Closes the opening in front of a mill's motor and reducer, on the operator's side.

- Datum: the middle of the opening, and the inner face of the 2 mm wall round it.
- Opening: 946 x 486 mm. The panel lies flush with the wall's outer face, with an even gap of 3 mm.
- Behind both sides: 6 mm strips on the wall's inner plane, from 441 to 481 mm out and 200 mm up and down. Each has two 18 mm holes, at ±456 mm across and ±150 mm in height.
- Behind the lower edge: the upright leg of an angle, from 243 to 203 mm below the middle.
- Behind the upper edge there is nothing to lean on. The next angle starts 282 mm above the middle.
- It must not open from outside. Fitters reach its fixings from within, through hatches.
- Leaning operators and pigment dust are to be expected.
- Quantity: 60 a year.

A plain sheet would almost do here: three of its edges are backed by strips and an angle. The upper edge is free, and there a 2 mm sheet would give when someone leans on it. So I fold that edge back by 20 mm.

The fold is 872 mm long and ends 5 mm before the line of each strip. The lower edge stays flat, since a fold there would run into the angle behind it.

The panel measures 940 x 480 mm, which leaves the 3 mm gap all round. It has no holes. Studs welded to its back pass through the strips and take their nuts inside, so nothing can be undone from the operator's side.

It is laser cut from DC01 and folded once. This steel bends and takes welded studs well, and the powder coat goes on after the studs.

The model, in FreeCAD:

```python
"""Front panel."""

import math
import FreeCAD as App
import Part
from FreeCAD import Vector

SHEET = 2
BEND_R = 2
PANEL_W = 940
PANEL_H = 480
PANEL_SCREW_X = 456


def access_panel():
    """Lies flush in its wall, stiffened by a fold along the top."""
    fold, top = 2 * (PANEL_SCREW_X - 20), PANEL_H / 2

    panel = Part.makeBox(PANEL_W, PANEL_H, SHEET, Vector(-PANEL_W / 2, -PANEL_H / 2, 0))
    panel = panel.makeFillet(2, [e for e in panel.Edges if e.BoundBox.ZLength > SHEET / 2])

    relief = Part.makeBox(fold + 2 * SHEET, 2 * SHEET + 1, SHEET,
                          Vector(-fold / 2 - SHEET, top - 2 * SHEET - 1, 0))
    panel = panel.cut(relief)

    # Section of the fold, with both bends about (y, z)
    x = -fold / 2
    outer = BEND_R + SHEET
    y, z = top - outer, SHEET - outer
    k = math.sqrt(0.5)
    p1 = Vector(x, top, SHEET - 20)
    p2 = Vector(x, top, z)
    p3 = Vector(x, y, SHEET)
    p4 = Vector(x, top - 20, SHEET)
    p5 = Vector(x, top - 20, 0)
    p6 = Vector(x, y, 0)
    p7 = Vector(x, top - SHEET, z)
    p8 = Vector(x, top - SHEET, SHEET - 20)
    section = Part.Wire([
        Part.LineSegment(p1, p2).toShape(),
        Part.Arc(p2, Vector(x, y + outer * k, z + outer * k), p3).toShape(),
        Part.LineSegment(p3, p4).toShape(),
        Part.LineSegment(p4, p5).toShape(),
        Part.LineSegment(p5, p6).toShape(),
        Part.Arc(p6, Vector(x, y + BEND_R * k, z + BEND_R * k), p7).toShape(),
        Part.LineSegment(p7, p8).toShape(),
        Part.LineSegment(p8, p1).toShape(),
    ])
    flange = Part.Face(section).extrude(Vector(fold, 0, 0))

    return panel.fuse(flange).removeSplitter()


result = access_panel()
Part.show(result)
```
